- Floor and frame of a home receiver; carries everything.
- Datum: x from centre, y from front face, z from shelf. Floor underside z 18.
- Feet, M3: (±177.5, 45), (±184, 272).
- Front panel, M3: x 0/±120, y 40.
- Main board, underside z 32, M3: (30, 58), (112, 58), (176, 88), (120, 184), (176, 215), (30, 292), (140, 292).
- Mains board, same height, over closed floor: x −198/−100, y 222/292.
- Transformer, 4.6 kg, M4: x −181/−99, y 85/165.
- Heat sink, M3 from below: x −58/−12, y 72.5/283.5. Sixteen air gaps at 13 mm pitch, x −64 to −6. Transistors soldered from below at x 5.
- Brace, M3 from below: x −78, y 70/175/280.
- End plates against y 31 and 318, M3: x −160/−100/10/190, z 25.
- Cover, M3: x ±211.7, y 54/296, z 38.
- Set 11.5 kg, shock 5 g.
- Openings up to 4 mm unless shut by plates.
- 60,000 a year.

Nearly every neighbour needs a thread or a support, so the tray should make these from its own sheet. I choose 1.21 mm galvanised steel. At 60,000 a year a progressive die can pierce, draw and bend it in one run.

Threads are M3 collars drawn 1.2 mm beyond the sheet, which gives 2.4 mm of thread, about a nut's worth. The seven main-board posts are 8 mm tongues bent up and over to z 32. They leave windows in the floor, so the mains board gets plain 4.2 mm holes for clinched standoffs instead.

Sides 30 mm high stiffen the floor and take the cover's screws. The 12 mm end flanges take the end plates; each has a 24 mm gap, through which the die's carrier strip runs.

Two slots, 3.4 mm wide, lie under each fin gap. A 128 x 224 mm opening right of the heat sink gives the soldering iron access. It and the post windows are shut by a screwed plate, for which the floor has five more collars.

CAD program (FreeCAD, mm):

```python
"""Tray."""

import math

import FreeCAD as App
import Part
from FreeCAD import Vector

WIDTH = 430
DEPTH = 320
FLOOR_Z = 18
SHEET_T, COVER_T = 1.21, 0.76  # 18 and 22 gauge
BEND_R, COLLAR_H, M3_CLEAR, M4_CLEAR = 1.5, 1.2, 3.6, 4.8
DIMPLE_H = 2.5
TRAY_X = WIDTH / 2 - COVER_T - DIMPLE_H
TRAY_FRONT, TRAY_REAR, TRAY_SIDE_H, TRAY_END_H = 31, DEPTH - COVER_T - SHEET_T, 30, 12
COVER_SIDE_SCREWS = [(54, 38), (296, 38)]
END_SCREWS = [(x, FLOOR_Z + 7) for x in (-160, -100, 10, 190)]
HATCH, HATCH_SIZE = (64, 178), (128, 224)  # the devices on the heat sink are soldered and serviced through it
HATCH_SCREWS = [(x, y) for x in (10, 126) for y in (56, 300)] + [(176, 150)]
BRACE_X = -70
BRACE_GAP = 24
BRACE_SCREW_X = BRACE_X - 8
BRACE_SCREW_Y = (70, 175, 280)
BOARD_Z = 32
STANDOFF_D = 4.2
POST_W, POST_LEG, POST_TIP, CHASSIS_POST = 8, 6, 4.5, (140, 292)  # leg and tip count from the screw; this one post grounds the case
MAIN_POSTS = {(30, 58): 0, (112, 58): 0, (176, 88): 0, (120, 184): 90, (176, 215): 0, (30, 292): 180, CHASSIS_POST: 0}  # place: turn
STANDOFFS = [(x, y) for x in (-198, -100) for y in (222, 292)]  # carry the power board over a closed floor
FEET = [(s * x, y) for s in (-1, 1) for x, y in ((177.5, 45), (184, 272))]
TAB_X = (-120, 0, 120)
TAB_Y = 40
TRANSFORMER, TRANSFORMER_HOLES = (-140, 125), [(x, y) for x in (-41, 41) for y in (-40, 40)]
TRANSFORMER_BOLTS = [(TRANSFORMER[0] + x, TRANSFORMER[1] + y) for x, y in TRANSFORMER_HOLES]
SINK_Y = 178
SINK_W = 64
SINK_BASE = 6
FIN_PITCH = 13
FIN_GAPS = 16
FIN_ROOT = 3
GAP_Y = [SINK_Y + (i - (FIN_GAPS - 1) / 2) * FIN_PITCH for i in range(FIN_GAPS)]
SINK_END = FIN_GAPS * FIN_PITCH / 2 + FIN_ROOT / 2
SINK_SCREWS = [(x, SINK_Y + s * SINK_END) for x in (-12, 6 - SINK_W) for s in (-1, 1)]
X, Y, Z = Vector(1, 0, 0), Vector(0, 1, 0), Vector(0, 0, 1)


def flange(t, corner, out, up, width, height, tip_r=2):
    """A square bend and its leg. corner: the middle of the line where the two outer faces would meet."""
    r, k = BEND_R + t, math.sqrt(0.5)
    side = out.cross(up)

    def at(a, b):
        return corner + out * a + up * b - side * (width / 2)

    outline = [
        Part.Arc(at(-r, 0), at(-r + r * k, r - r * k), at(0, r)).toShape(),
        Part.LineSegment(at(0, r), at(0, height)).toShape(),
        Part.LineSegment(at(0, height), at(-t, height)).toShape(),
        Part.LineSegment(at(-t, height), at(-t, r)).toShape(),
        Part.Arc(at(-t, r), at(-r + BEND_R * k, r - BEND_R * k), at(-r, t)).toShape(),
        Part.LineSegment(at(-r, t), at(-r, 0)).toShape(),
    ]
    leg = Part.Face(Part.Wire(outline)).extrude(side * width)
    if tip_r:
        tip = [e for e in leg.Edges if abs((e.CenterOfMass - corner).dot(up) - height) < 1e-6]
        leg = leg.makeFillet(tip_r, [e for e in tip if e.Length < 2 * t])
    return leg


def parted_flange(t, y, z, out, up, left, right, height, gap_x=BRACE_X):
    """A flange along x in two lengths, with a gap between them."""
    return [flange(t, Vector((a + b) / 2, y, z), out, up, b - a, height) for a, b in ((left, gap_x - BRACE_GAP / 2), (gap_x + BRACE_GAP / 2, right))]


def collars(body, t, way, points):
    """Collars tapped M3, drawn through the sheet from its face at these points; their thread is as long as a nut's.

    way: the direction from the face into the sheet.
    """
    length = t + COLLAR_H
    outer = [Part.makeCylinder(1.5 + t / 2, length, p, way) for p in points]
    bore = [Part.makeCylinder(1.5, length, p, way) for p in points]
    return body.multiFuse(outer).cut(bore)


def span(x0, x1, y0, y1):
    """A piece of the floor sheet."""
    return Part.makeBox(x1 - x0, y1 - y0, SHEET_T, Vector(x0, y0, FLOOR_Z))


def rounded(piece, radius):
    """A piece of the floor sheet with round corners."""
    return piece.makeFillet(radius, [e for e in piece.Edges if abs(e.tangentAt(e.FirstParameter).z) > 0.5])


def holes(points, d=M3_CLEAR):
    return [Part.makeCylinder(d / 2, SHEET_T, Vector(x, y, FLOOR_Z)) for x, y in points]


def slot(x, y, length, d):
    """A slot along x through the floor sheet."""
    a, r = (length - d) / 2, d / 2
    outline = [
        Part.LineSegment(Vector(x - a, y - r, FLOOR_Z), Vector(x + a, y - r, FLOOR_Z)).toShape(),
        Part.Arc(Vector(x + a, y - r, FLOOR_Z), Vector(x + a + r, y, FLOOR_Z), Vector(x + a, y + r, FLOOR_Z)).toShape(),
        Part.LineSegment(Vector(x + a, y + r, FLOOR_Z), Vector(x - a, y + r, FLOOR_Z)).toShape(),
        Part.Arc(Vector(x - a, y + r, FLOOR_Z), Vector(x - a - r, y, FLOOR_Z), Vector(x - a, y - r, FLOOR_Z)).toShape(),
    ]
    return Part.Face(Part.Wire(outline)).extrude(Z * SHEET_T)


def at_posts(shape):
    """Copies of a shape at the posts of the main board."""
    return [shape.rotated(Vector(0, 0, 0), Z, turn).translated(Vector(x, y, 0)) for (x, y), turn in MAIN_POSTS.items()]


t, r = SHEET_T, BEND_R + SHEET_T

hatch = rounded(
    span(
        HATCH[0] - HATCH_SIZE[0] / 2,
        HATCH[0] + HATCH_SIZE[0] / 2,
        HATCH[1] - HATCH_SIZE[1] / 2,
        HATCH[1] + HATCH_SIZE[1] / 2,
    ),
    8,
)
# air for the fins
slots = [slot(-(SINK_W + SINK_BASE) / 2, y + s * 5.3 / 2, SINK_W - 12, 3.4) for y in GAP_Y for s in (-1, 1)]
tray = span(r - TRAY_X, TRAY_X - r, TRAY_FRONT + r, TRAY_REAR - r).cut(hatch).cut(slots)

# the window that a post of the main board is cut from
window = rounded(span(-POST_W / 2 - 1.6, POST_W / 2 + 1.6, -POST_LEG - r - 2, 17.5), 0.7).cut(
    span(-POST_W / 2, POST_W / 2, -POST_LEG - r - 3, -POST_LEG - r)
)
for opening in at_posts(window):
    tray = tray.cut(opening)

tray = (
    tray.cut(holes(STANDOFFS, STANDOFF_D))
    .cut(holes(SINK_SCREWS + [(BRACE_SCREW_X, y) for y in BRACE_SCREW_Y]))
    .cut(holes(TRANSFORMER_BOLTS, M4_CLEAR))
)

flanges = [flange(t, Vector(s * TRAY_X, (TRAY_FRONT + TRAY_REAR) / 2, FLOOR_Z), X * s, Z, TRAY_REAR - TRAY_FRONT - 2 * r, TRAY_SIDE_H) for s in (-1, 1)]
flanges += parted_flange(t, TRAY_FRONT, FLOOR_Z, Y * -1, Z, -170, 200, TRAY_END_H)
flanges += parted_flange(t, TRAY_REAR, FLOOR_Z, Y, Z, -200, 200, TRAY_END_H)
tray = tray.multiFuse(flanges)

post = flange(t, Vector(0, -POST_LEG, FLOOR_Z), Y, Z, POST_W, BOARD_Z - FLOOR_Z - r, 0).fuse(
    flange(t, Vector(0, -POST_LEG - t, BOARD_Z), Z, Y, POST_W, t + POST_LEG + POST_TIP)
)
tray = tray.multiFuse(at_posts(post)).removeSplitter()

tray = collars(tray, t, Z * -1, [Vector(x, y, BOARD_Z) for x, y in MAIN_POSTS])
tray = collars(tray, t, Z, [Vector(x, y, FLOOR_Z) for x, y in FEET + HATCH_SCREWS + [(x, TAB_Y) for x in TAB_X]])
tray = collars(tray, t, Y, [Vector(x, TRAY_FRONT, z) for x, z in END_SCREWS])
tray = collars(tray, t, Y * -1, [Vector(x, TRAY_REAR, z) for x, z in END_SCREWS])
for s in (-1, 1):
    tray = collars(tray, t, X * -s, [Vector(s * TRAY_X, y, z) for y, z in COVER_SIDE_SCREWS])

result = tray.removeSplitter()
Part.show(result)
```
